Job: a level cross-tie between the left and right landing legs of a spraying drone, which also carries a plate under its middle.

At this height the legs' axes are 415.4 mm apart. A clamp on each leg takes a 16 mm round end, stops it 15 mm from the leg's axis, and pins it with a horizontal fore-and-aft M3 bolt 32 mm from that axis. Halfway between the legs, a vertical M3 bolt hangs the plate below.

Loads: up to 150 N of pull when the legs splay in a heavy landing, and at least 110 N downward at the middle if someone drops a full tank askew on the plate: two ties share its weight of 110 N, and a sudden load counts double. It works in wet crop, mud and chemicals. Two to a drone, 2,000 a year.

Between the two stops there is room for 415.4 − 30 = 385.4 mm, so that is the cut length. The ends only need a round section and a cross hole, which makes this a piece of 16 mm tube: sawn, drilled and anodised, in 6061-T6.

Bending at the middle decides the wall. A 110 N load on a 415 mm span gives 11.4 N m, just where the vertical bolt hole takes metal from top and bottom. With a 2 mm wall the section there keeps about 196 mm³, so the stress is 58 MPa, about a fifth of the alloy's yield of 276 MPa. A longer fall hits harder; yield comes at about 520 N. The 150 N pull adds under 2 MPa.

Holes are 3.2 mm for M3. The end ones lie 17 mm in from each end and run fore and aft; the middle one is turned a quarter to stand vertical. The tube is symmetrical, so it can't be fitted the wrong way round.

The model, in build123d:

```python
"""Brace. Drawn along z from one end at z = 0; as fitted, z runs from leg to leg, y fore and aft, and x is vertical."""

from functools import cache
from math import cos, radians, sin
from build123d import *

LEAN = 17
SKID_X = 260
SKID_Z = 17
BRACE_D = 16
BRACE_WALL = 2
BRACE_Z = 188
BRACE_TEE = (45, 15, 32)
BRACE_UP = (BRACE_Z - SKID_Z) / cos(radians(LEAN))
BRACE_HALF = SKID_X - BRACE_UP * sin(radians(LEAN))
BASE = (Align.CENTER, Align.CENTER, Align.MIN)


def tube(d, bore, length):
    with BuildPart() as piece:
        Cylinder(d / 2, length, align=BASE)
        Cylinder(bore / 2, length, align=BASE, mode=Mode.SUBTRACT)
    return piece.part


BRACE_L = 2 * (BRACE_HALF - BRACE_TEE[1])
BRACE_HOLES = [(BRACE_TEE[2] - BRACE_TEE[1], (0, 1, 0)), (BRACE_L / 2, (1, 0, 0)), (BRACE_L - BRACE_TEE[2] + BRACE_TEE[1], (0, 1, 0))]


def drilled_tube(d, wall, length, holes):
    with BuildPart() as piece:
        add(tube(d, d - 2 * wall, length))
        with Locations(*[Plane((0, 0, z), z_dir=way) for z, way in holes]):
            Cylinder(1.6, 2 * d, mode=Mode.SUBTRACT)
    return piece.part


@cache
def make_brace():
    return drilled_tube(BRACE_D, BRACE_WALL, BRACE_L, BRACE_HOLES)


result = make_brace()
```
